- Throws a small brass arm open when the fuse link that holds it melts.
- The arm turns on a 5 mm rivet. Datum: the rivet's axis.
- Along the rivet there is a space 6 mm wide between a fixed web and the arm's side wall.
- With the arm held, two parallel flats face each other, one on the arm and one on the fixed part. Each is 4.5 mm from the axis, and both cover 10 to 22 mm ahead of it.
- Looking ahead with the arm's flat on top, the 6 mm space lies left of the web. The fixed flat covers only the 4 mm next to the web. A boss under the arm fills the 3.5 mm next to the web down to the height of the axis, so a leg reaches the arm's flat only in the 2.5 mm next to the side wall.
- Torque with the arm held: about 150 Nmm. It must still push after the arm has turned 25°.
- It waits loaded for years outdoors, then works once per fuse link.
- 20,000 a year.

Years under load in the rain point to stainless spring wire, coiled with two straight legs.

The 6 mm space sets the length. Three and a half turns of 1.2 mm wire at 1.3 mm pitch take 3.5 × 1.3 + 1.2 = 5.75 mm. The half turn brings the legs out parallel, one on each side of the coil. The coil is right-handed, which puts the lower leg next to the web and the upper one next to the arm's wall. A left-hand coil would miss the fixed flat and hit the boss. With a mean radius of 3.9 mm, the legs' outer sides lie 4.5 mm from the axis, exactly on the two flats. The bore is 6.6 mm, loose on the rivet.

The legs bend too: loaded near their ends, they act like (20 + 20)/(3π × 7.8) = 0.54 turn more. Made with its legs 40° further open, the spring would give 190,000 × 1.2⁴ × 0.70/(64 × 7.8 × 4.04) = 137 Nmm when fitted, 9% short. So they must be made 44° further open, which gives 150 Nmm. After 25° of travel 19° is left, or about 65 Nmm. Bending stress is about 880 MPa, which suits hard-drawn wire.

Legs of 20 mm reach well along the flats, which keeps the force on them low.

The part in FreeCAD (millimetres):

```python
"""Torsion spring."""

import FreeCAD as App
import Part
from FreeCAD import Vector

wire = 1.2
radius = 3.9
turns = 3.5
pitch = 1.3
leg = 20

length = turns * pitch
helix = Part.makeHelix(pitch, length, radius).translated(Vector(0, 0, -length / 2)).Edges[0]
start = helix.valueAt(helix.FirstParameter)
end = helix.valueAt(helix.LastParameter)
leg_start = start - Vector(0, leg, 0)
leg_end = end - Vector(0, leg, 0)

path = Part.Wire([
    Part.makeLine(leg_start, start),
    helix,
    Part.makeLine(end, leg_end),
])
profile = Part.Wire([Part.Circle(leg_start, Vector(0, 1, 0), wire / 2).toShape()])

result = path.makePipeShell([profile], True, False)
Part.show(result)
```
